A robot's shoulder drive lies in a half-round saddle. The part wanted here closes the other half and holds the drive.

Datum: the drive's axis and the middle of its length.

- Drive: 53 mm diameter, 62 mm long. The last 7 mm at the rear is a plastic cap, slightly smaller. Over the motor the aluminium wall is only 1.5 mm thick.
- Saddle: ends 0.2 mm short of the plane through the axis. M3 threads lie 12 mm to each side of the middle and 30.5 mm to each side of the axis.
- Torque to hold: 25 N m, both ways.
- The arm swings round the drive. Its cheeks stand 30 mm in front of the middle and 32 mm behind it, and another drive's end passes 41 mm from the axis.
- Indoors, visible.
- Quantity: 8,000 a year.

Four M3 screws at 2.8 kN pull the strap down with 11.2 kN. Friction then holds 0.15 × 2 × 11.2 kN × 26.5 mm = 89 N m, over three times the 25 needed.

The danger is the thin wall round the motor, so the strap is 56 mm wide, nearly all that the cheeks allow, and 52 mm of that lies on aluminium. The mean pressure there is 11.2 kN / (53 × 52 mm) = 4.1 MPa. The ring is 3.5 mm thick and carries 5.6 kN / 196 mm² = 29 MPa. The notches for the screw heads cut into it and leave 1.8 mm at their deepest, but there the lugs stand 8.4 mm thick beside them. Together that is about 400 mm², so the bare ring next to the lugs stays the weakest section.

It is investment cast in A356. Seat and screw holes are all machined from the open side, with the back held in shaped jaws. It ends 0.2 mm short of the split, so the clamping force reaches the drive.

The lugs' corners reach 34.8 mm from the axis, inside the 41 mm that the passing drive leaves. The heads sit in notches open to the outside, with 6.8 mm of metal under them.

CAD program (CadQuery, mm):

```python
"""Shoulder strap."""

import cadquery as cq

SEAM = 0.2  # each half of a clamp stops this short of the split
CLEAR, HEAD = 3.4, 5.5  # M3 screws
NOSE = 53  # diameter over the gears
MEDIUM_CLAMP_R, MEDIUM_LUG = 30.5, 34
SHOULDER_HALF_WIDTH = 28
ARM_RING = 60
SCREW_SPACING = 24
SCREW_SEAT = -7
LUG_BACK = SCREW_SEAT - 4

# A half ring about Y on the -X side, with a lug at each end.
lugs = (
    cq.Workplane("XY")
    .box(-LUG_BACK, 2 * SHOULDER_HALF_WIDTH, 2 * MEDIUM_LUG)
    .translate((LUG_BACK / 2, 0, 0))
    .edges("|Y and <X")
    .fillet(4)
)
split = cq.Workplane("XY").box(60, 120, 120).translate((30 - SEAM, 0, 0))
bore = cq.Workplane("XZ").circle(NOSE / 2).extrude(SHOULDER_HALF_WIDTH + 0.5, both=True)
strap = (
    cq.Workplane("XZ")
    .circle(ARM_RING / 2)
    .extrude(SHOULDER_HALF_WIDTH, both=True)
    .union(lugs)
    .cut(split)
    .cut(bore)
)

# Seats for the screw heads, open to the lugs' outer sides
wide = HEAD / 2 + 0.3
reach = 12
seat_z = MEDIUM_CLAMP_R - wide + reach / 2
seats = (
    cq.Workplane("XY")
    .box(40, 2 * wide, reach)
    .edges("|X")
    .fillet(wide - 0.1)
    .translate((SCREW_SEAT - 20, 0, 0))
)
for y in (-SCREW_SPACING / 2, SCREW_SPACING / 2):
    for side in (1, -1):
        strap = strap.cut(seats.translate((0, y, side * seat_z)))

# Screw holes
screw_holes = (
    cq.Workplane("YZ", origin=(SCREW_SEAT - 0.5, 0, 0))
    .rarray(SCREW_SPACING, 2 * MEDIUM_CLAMP_R, 2, 2)
    .circle(CLEAR / 2)
    .extrude(8)
)

result = strap.cut(screw_holes)
```
